A phone cradle has an open trough with a sprung slider in it. We need the piece that closes the trough and that the phone lies on, 100,000 a year.

Datum: the fixed jaw's inner face, y along the trough, z up from the trough's rim. The trough is 26 wide outside with 1.6 walls and 61 long. Its end wall's inner face is at y = 59.4. The slider's top is 0.1 below the rim. It is 22.4 wide from y = 2 to 31.1, then narrows to 18 and leaves through the end wall. It must be stopped after 27 mm of travel, against a user's pull; a spring pushes it back shut, with 9 N at that point. The jaws reach 12.6 above the rim, and a phone up to 10 thick has to sit between them. The phone presses with 2 N. The trough is ABS, and the slider must never come out.

A phone lies on this face, so I want no screw heads in it. ABS welds to the ABS trough, and that also shuts the slider in for good. The piece is injection moulded.

It is a plain plate 26 wide and 1.6 thick, which leaves 11 mm of jaw for the phone. Across the 22.8 opening, 2 N in the middle gives about 11 N mm, or 1.3 MPa on a 20 mm strip.

Three ribs, 1.5 deep, drop inside the trough's walls with 0.1 to spare and hold the plate in place for welding. One runs across beside the fixed jaw. The other two stand at the far end, on each side of the slider's narrow part. Their faces are at y = 58.1, so the slider's shoulders meet them after 27 mm. The end wall stands 0.1 behind and takes a hard pull.

An ultrasonic weld needs a ridge to melt; flat on flat, it can't be trusted to keep the slider in. So the plate has a pointed ridge 0.6 wide, 0.3 high and 59 long over the middle of each side wall's top, 12.2 from the centre line. Spread over the wall's 1.6, the melted ridge is a film of only 0.06, so the plate still comes down to the rim. Until it melts, the plate stands 0.3 high, and the ribs still reach 1.2 into the trough.

CAD program (FreeCAD, mm):

```python
"""Holder cover."""

import FreeCAD as App
import Part
from FreeCAD import Vector
from math import radians, tan

SKIN, DRAFT = 1.6, 1.0
CRADLE_HALF = 13
CRADLE_Y = (12, 73)
CRADLE_RIM = 4.4
SHANK_HALF = 9
SHANK_PLAY = 0.2


def lean(z0, z1, draft):
    return abs(z1 - z0) * tan(radians(draft))


def block(xs, ys, z0, z1, draft):
    """A box between two x and two y; a single number stands for plus and minus."""
    (x0, x1), (y0, y1) = (sorted(s) if isinstance(s, tuple) else (-s, s) for s in (xs, ys))

    def section(z, by):
        return Part.makePolygon([
            Vector(x0 + by, y0 + by, z),
            Vector(x1 - by, y0 + by, z),
            Vector(x1 - by, y1 - by, z),
            Vector(x0 + by, y1 - by, z),
            Vector(x0 + by, y0 + by, z),
        ])

    return Part.makeLoft([section(z0, 0), section(z1, lean(z0, z1, draft))], True, True)


CRADLE_TOP = CRADLE_RIM + SKIN


def make_holder_cover():
    """The phone lies on it. Three ribs locate it in the cradle for welding.
    Here the fixed jaw's inner face is at y = 12, and the trough's rim at z = 4.4."""
    inside = CRADLE_HALF - SKIN - 0.1
    ridge = CRADLE_HALF - SKIN / 2  # the middle of the side wall's top
    cover = block(CRADLE_HALF, (CRADLE_Y[0] + 0.05, CRADLE_Y[1]), CRADLE_RIM, CRADLE_TOP, DRAFT)
    ribs = [block(inside, (CRADLE_Y[0] + 0.1, CRADLE_Y[0] + 1.3), CRADLE_RIM, CRADLE_RIM - 1.5, DRAFT)]
    for side in (-1, 1):
        ribs.append(block((side * (SHANK_HALF + 2 * SHANK_PLAY), side * inside), (CRADLE_Y[1] - SKIN - 1.3, CRADLE_Y[1] - SKIN - 0.1), CRADLE_RIM, CRADLE_RIM - 1.5, DRAFT))
        ribs.append(block((side * (ridge - 0.3), side * (ridge + 0.3)), (CRADLE_Y[0] + 1, CRADLE_Y[1] - 1), CRADLE_RIM, CRADLE_RIM - 0.3, draft=44))  # melts into the wall's top in the weld
    return cover.multiFuse(ribs).removeSplitter()


result = make_holder_cover()
Part.show(result)
```
